The robot should look like a page in uniform, and its door needs the jacket's collar: two ribbed lapels that cross in a V, and piping along the door's upper edge.

Measure from the middle of the door's lower edge. The upper edge runs through these points, the same on both sides: 239 mm up in the middle, 236 at 53 mm out, 246 at 66, and 225 at 172. From about 163 mm out the door's upright edge rounds away. The face is slightly bowed: it lies back 1 mm at 124 mm out and 4 mm at 161. A belt buckle takes the lowest 27 mm in the middle.

The door's face has no holes, and none may be added. The trim is touched and wiped daily. One per robot, 1,000 a year.

This is a thin relief on a bowed face, so I mould it to the door's curve in ABS. It then lies flat without being forced, and double-sided tape is enough to hold it.

The V is 84 mm wide at its foot, 49 mm above the door's lower edge, and spreads to about 237 mm at the top. The base is 1.8 mm thick and the ribs rise to 3 mm. Each lapel has four ribs, which stand 1 mm inside the base's edge, so that base and ribs can both be rounded all round. Those of one lapel stop where the other crosses, which shows which lies on top.

The piping is 7 mm high and belongs to the same piece, so its line always meets the lapels. It ends 161 mm out, before the door's edge rounds away. The outline stays 1 mm inside the door's edge. The smooth back is left whole for the tape.

The sides of the ribs and of the outline lean by 1 degree, narrowing to the front. Standing square, they would scuff as they leave the mould, and the lean takes only 0.03 mm off the highest side, the base's 1.8 mm. Hands and cloths pass over the front edges, which would be sharp without their radius of 0.5 mm.

The part in CadQuery (millimetres):

```python
"""Collar, where it sits on the robot: the front is -x, and z is the height over the floor.
The middle of the door's lower edge is at y = 0, z = 699; the door's face is at x = -191 there."""

import math
import cadquery as cq

WALL = 3
DRAFT = 1  # upright edges lean by this much
BELT_Z = 676
CHEST = (187, 200, 202, 8.5)  # the upper shells at the belt
REAR_FULL, REAR_LEAN, CROWN = 5, 1.5, 0.06  # squareness and lean of the back, crown of the front
DOOR_Z = 699
DOOR_PROUD = 4
DOOR_TOP = [(172, 924), (66, 945), (53, 935), (0, 938)]  # y, z of its upper edge
COLLAR_TOP, COLLAR_NECK, COLLAR_FOOT, COLLAR_Z, COLLAR_RIBS = 119, 66, 42, 748, 4  # the V trim: half widths at top, neck and foot, height of its foot, ribs on each lapel
PIPING_H, PIPING_END = 7, 161  # its rim along the door's upper edge
COLLAR_ROUND, COLLAR_RIM = 0.5, 1  # radius of its front edges, and from the base's edge to the ribs


def tan(angle):
    return math.tan(math.radians(angle))


def polar(r, angle):
    return cq.Vector(r * math.cos(math.radians(angle)), r * math.sin(math.radians(angle)), 0)


def outline(x, points):
    return cq.Wire.makePolygon([cq.Vector(x, p.x, p.y) for p in points], close=True)


def leaning(points):
    """A polygon in y and z, drawn out along x. It has its full size at the trim's back, and narrows to the front."""
    wires = [outline(x, shrunk(points, -(CHEST[0] + x) * tan(DRAFT))) for x in (-170, -210)]
    return cq.Workplane(obj=cq.Solid.makeLoft(wires, True))


def eased(body, radius):
    """A body with a fillet round its front face."""
    return body.faces("<X").edges().fillet(radius)


def shrunk(points, inset):
    """A polygon with each side moved in; it runs anticlockwise."""
    points, out = [cq.Vector(*p) for p in points], []
    for a, p, b in zip(points[-1:] + points, points, points[1:] + points[:1]):
        along = [(v - u).normalized() for u, v in ((a, p), (p, b))]
        m, n = (cq.Vector(-d.y, d.x, 0) for d in along)
        out.append(p + (m + n) * (inset / (1 + m.dot(n))))
    return out


def squircle(angle, front, rear, half, full):
    """Radius of the body's section: nearly square with a slight crown in front, rounder behind."""
    way = polar(1, angle)
    radius = lambda depth, n: (abs(way.x / depth) ** n + abs(way.y / half) ** n) ** (-1 / n)
    if way.x > 0:
        return radius(rear, REAR_FULL)
    return radius(front, full) + (radius(front, 2) - radius(front, full)) * CROWN * way.x ** 4


def upper_radius(angle, z):
    front, rear, half, full = CHEST
    return squircle(angle, front, rear + (z - BELT_Z) * tan(REAR_LEAN), half, full)


def skin_point(radius, angle, z, inset=0):
    """A point of the skin, or inset behind it."""
    along = (polar(radius(angle + 0.1, z), angle + 0.1) - polar(radius(angle - 0.1, z), angle - 0.1)).normalized()
    return polar(radius(angle, z), angle) + cq.Vector(-along.y, along.x, 0) * inset + cq.Vector(0, 0, z)


def upper_body(inset=0):
    rings = [[skin_point(upper_radius, a, z, inset) for a in range(0, 360, 5)] for z in (630, 1080)]
    wires = [
        cq.Wire.assembleEdges([cq.Edge.makeSpline(ring, periodic=True, parameters=list(range(len(ring) + 1)))])
        for ring in rings
    ]
    return cq.Workplane(obj=cq.Solid.makeLoft(wires, True))


def door_outline(inset=0):
    half = DOOR_TOP[0][0]
    points = [(half, DOOR_Z), *DOOR_TOP, *[(-y, z) for y, z in DOOR_TOP[-2::-1]], (-half, DOOR_Z)]
    return [(p.x, p.y) for p in shrunk(points, inset)]


def collar_band(side, start, end):
    """Part of one lapel, between two fractions of its width."""
    top, over = DOOR_TOP[1][1], lambda a, b, t: side * (a + (b - a) * t)
    corners = [(over(COLLAR_TOP + 5, COLLAR_NECK, start), top), (over(COLLAR_TOP + 5, COLLAR_NECK, end), top),
               (over(COLLAR_FOOT, -COLLAR_FOOT, end), COLLAR_Z - 1), (over(COLLAR_FOOT, -COLLAR_FOOT, start), COLLAR_Z - 1)]
    return leaning(corners[::side])  # anticlockwise on both sides


def ribs(side):
    return [collar_band(side, (k + 0.08 - 0.2 * (k == 0)) / COLLAR_RIBS, (k + 0.86) / COLLAR_RIBS) for k in range(COLLAR_RIBS)]


def under_edge(y):
    slope = (DOOR_TOP[0][1] - top) / (DOOR_TOP[0][0] - DOOR_TOP[1][0])
    return (y, top - 1 - PIPING_H + (abs(y) - DOOR_TOP[1][0]) * slope)


top = DOOR_TOP[1][1]
edge = [(COLLAR_FOOT, COLLAR_Z), (COLLAR_TOP + 5, top + 2), (-COLLAR_TOP - 5, top + 2), (-COLLAR_FOOT, COLLAR_Z)]
piping = [under_edge(COLLAR_NECK), under_edge(PIPING_END), (PIPING_END, top + 3), (-PIPING_END, top + 3), under_edge(-PIPING_END), under_edge(-COLLAR_NECK)]
field = (  # room for the ribs
    leaning([(p.x, p.y) for p in shrunk(edge, COLLAR_RIM)])
    .intersect(leaning(door_outline(1 + COLLAR_RIM)))
    .intersect(upper_body(-DOOR_PROUD - WALL))
)
beside_lapel = collar_band(1, 1 + 0.08 / COLLAR_RIBS, 5)  # what the upper lapel leaves of the lower one

base = (
    leaning(edge)
    .union(leaning(piping))
    .intersect(leaning(door_outline(1)))
    .intersect(upper_body(-DOOR_PROUD - 1.8))
)
raised = [rib.intersect(field) for rib in ribs(1)] + [rib.intersect(field).intersect(beside_lapel) for rib in ribs(-1)]  # one lapel crosses over the other
collar = (
    eased(base, COLLAR_ROUND)
    .union(cq.Workplane().newObject([eased(rib, COLLAR_ROUND).val() for rib in raised]))
    .cut(upper_body(-DOOR_PROUD - 0.04))
)

result = collar
```
